- The insulating inside of an RJ45 jack in a metal shell: it guides the plug, stops it and holds eight contacts. 300,000 a year.
- x back from the jack's face, z up from the shell's lowest face, mm.
- Shell: opening 11.9 wide up to z = 11.1; below z = 3.55 a sill 9.6 wide, at z = 1.0 up to x = 3 and rising to 2.93 at x = 8.
- Plug: underside at z = 4.3, body stops at x = 8.1; its nose, 6.3 wide and above z = 7.4, runs on to x = 10.35.
- Contacts: pitch 1.02, 0.4 thick; hairpins 0.65 wide, down to z = 1.86; spring tips held down at z = 6.4; tails 0.45 wide with 0.58 barbs, leaving at the board's top.
- Board: 1.0 thick, top at z = 5.15, front edge at x = 11.2; notches 1.1 wide at x = 12.5, their inner ends centred 5.3 from the middle.
- Passes the reflow oven with the board.
- 1500 V from contacts to shell: 0.5 of solid or 1.5 of air.

Reflow heat rules out most plastics. I mould this in PPS with 40% glass, with a slide that cores grooves, comb and tail slots from the front.

The floor is 9.4 wide and follows the sill. Under the hairpins it keeps 0.8 of plastic, more than the 0.5 the voltage asks for. Each contact has a groove 0.7 wide, with low ribs between, and the plug slides on the two outer walls.

The back wall starts at x = 8.1 and stops the plug's body. It is 11.6 wide and 3.1 thick, with a pocket for the plug's nose. Below the pocket a 1.0 bridge at z = 6.4 holds the spring tips down, and slots of 0.58 keep them apart. The tails pass through slots of 0.5, in which the 0.58 barbs bite.

Two feet lie on the board. Their 1.0 pegs go 0.8 deep into its notches, so they don't come out below.

CAD program (FreeCAD, mm):

```python
"""Jack insert."""

import FreeCAD as App
import Part
from FreeCAD import Vector
from math import radians, tan

DRAFT = 0.6
LEAN = tan(radians(DRAFT))
BELLY = 1.9
CARD_T = 1
CARD_Z = BELLY + 2.25  # the board's lower face
CARD_TOP = CARD_Z + CARD_T
JACK_Z = 4.3
LATCH_W = 6.3
CATCH_X, PLUG_ROOM, PLUG_NOSE_ROOM = 2, 6.1, 8.35
PLUG_X = CATCH_X + PLUG_ROOM
CONTACT_Y = [1.02 * (i - 3.5) for i in range(8)]
GAP = 0.05
PLAY = 0.1
SILL_Z = 2.85
SILL_X = 8
DIP_X = 3
DIP_Z = 1
CONTACT_T = 0.4
WAIST_X = 4.5
WAIST_L = 0.3
BOARD_X = 11.2
BEVEL = 0.3
PEG_X = 12.5
PEG_Y = 5.3
PEG_D = 1
PEG_H = 0.8
FOOT_W = 1.5
FOOT_T = 1.2
INSERT_X, INSERT_W, COMB_W, COMB_END, COMB_Z, BRIDGE_Z, BRIDGE_T = 0.1, 9.4, 11.6, 9.4, 9.5, 6.4, 1
GROOVE_Z, GROOVE_W, GROOVE_END, RIB_Z, COMB_GAP, TAIL_HOLE_W = 1.85, 0.7, 9.9, 2.3, 0.58, 0.5
INSERT_SOLE = [(INSERT_X, DIP_Z + GAP), (DIP_X, DIP_Z + GAP), *[(x, SILL_Z + x * LEAN) for x in (SILL_X, BOARD_X)]]


def across(points, width, y=0):
    """Extrudes a side view (x, z) to both sides of y."""
    outline = [Vector(x, y - width / 2, z) for x, z in points]
    return Part.Face(Part.makePolygon(outline + outline[:1])).extrude(Vector(0, width, 0))


def block(x0, x1, width, z0, z1, y=0):
    return Part.makeBox(x1 - x0, width, z1 - z0, Vector(x0, y - width / 2, z0))


# The jack's floor and its back wall, which stops the plug, holds the contacts' tips down and grips their tails
floor, step, tail_top = [(0, GROOVE_Z), (DIP_X - PLAY, GROOVE_Z)], WAIST_X + WAIST_L, CARD_TOP + CONTACT_T
step_z, end_z = (GROOVE_Z + (CARD_TOP - GROOVE_Z) * (x - floor[1][0]) / (BOARD_X - floor[1][0]) for x in (step, GROOVE_END))
body = across([*INSERT_SOLE, (BOARD_X, JACK_Z), (INSERT_X + BEVEL, JACK_Z), (INSERT_X, JACK_Z - BEVEL)], INSERT_W)
body = body.fuse(block(PLUG_X, BOARD_X, COMB_W, JACK_Z, COMB_Z))
body = body.cut(block(PLUG_X, CATCH_X + PLUG_NOSE_ROOM, LATCH_W + 2 * PLAY, BRIDGE_Z + BRIDGE_T, COMB_Z))  # room for the RJ45 plug's nose
# A groove and a slot of the comb for each contact, with low ribs between; the plug slides on the two side walls
for y in CONTACT_Y:
    body = body.cut(across([*floor, (GROOVE_END, end_z), (GROOVE_END, tail_top), (COMB_END, tail_top), (COMB_END, BRIDGE_Z), (0, BRIDGE_Z)],
                           COMB_GAP, y))
    body = body.cut(across([*floor, (step, step_z), (step, JACK_Z), (0, JACK_Z)], GROOVE_W, y))
    body = body.cut(across([(GROOVE_END, end_z), (BOARD_X, CARD_TOP), (BOARD_X, tail_top), (GROOVE_END, tail_top)], TAIL_HOLE_W, y))
body = body.cut(across([(0, RIB_Z), (DIP_X, RIB_Z), (PLUG_X, JACK_Z), (0, JACK_Z)], 2 * CONTACT_Y[-1]))
# Feet that lie on the board, with pegs in its notches
for s in (-1, 1):
    foot = block(BOARD_X, PEG_X + PEG_D, FOOT_W, CARD_TOP, CARD_TOP + FOOT_T, y=s * (COMB_W - FOOT_W) / 2)
    peg = Part.makeCylinder(PEG_D / 2, PEG_H, Vector(PEG_X, s * PEG_Y, CARD_TOP - PEG_H))
    body = body.fuse(foot).fuse(peg)

result = body.removeSplitter()
Part.show(result)
```
